A sensor sits on one side of a turning plate, and the plate needs balancing. Measured from the turning axis, the 55 g sensor has its centre 11 mm in front, which is 605 g mm. The plate, from 0 to 5 mm behind the axis, gives back about 45 g mm. Please supply the remaining 560 g mm within 5 %; small trim screws elsewhere do the rest.

Your part goes on the plate's back face, 5 mm behind the axis. The plate has four M3 threads there, at ±14 mm across and ±10 mm along the axis. Two cheeks stand at ±23.5 mm along the axis and end 10 mm behind it. Everything must turn within 28 mm radius.

It turns slowly, 8 rpm at most, in dry rooms. Fifty pieces a year.

The balance needs 560 g mm close behind the axis, so density counts. Brass at 8.5 g/cm³ does it with a plate 41 x 46 x 5 mm. It weighs 76 g with its holes, and its centre is about 7.5 mm from the axis: 570 g mm, within 2 %. Aluminium of the same outline would have to be about 11 mm thick and would stand some 6 mm out behind the cheeks. The brass ends flush with them.

Its length leaves 0.5 mm to each cheek. Its outer corners turn at √(20.5² + 10²) = 22.8 mm, well inside the limit.

It is milled from plate, with 3 mm corners. Four counterbores, 6 mm across and 3.2 mm deep, sink the M3 heads below the surface and leave 1.8 mm under them.

CAD program (CadQuery, mm):

```python
"""Counterweight. z = 0 is the face that lies on the plate, 5 mm behind the turning axis; z points backwards, and y runs along the axis."""

import cadquery as cq

CLEAR = {2: 2.2, 2.5: 2.7, 3: 3.4, 4: 4.5}
COUNTERBORE = {2: 4.2, 3: 6}
WEIGHT_W, WEIGHT_H, WEIGHT_T, WEIGHT_R, WEIGHT_GRIP = 41, 46, 5, 3, 1.8  # balances the sensor
WEIGHT_SCREWS = [(x, z) for x in (-14, 14) for z in (-10, 10)]

weight = (
    cq.Workplane("XY")
    .rect(WEIGHT_W, WEIGHT_H)
    .extrude(WEIGHT_T)
    .edges("|Z")
    .fillet(WEIGHT_R)
    .faces(">Z")
    .workplane(origin=(0, 0, WEIGHT_T))
    .pushPoints(WEIGHT_SCREWS)
    .cboreHole(CLEAR[3], COUNTERBORE[3], WEIGHT_T - WEIGHT_GRIP)
)

result = weight
```
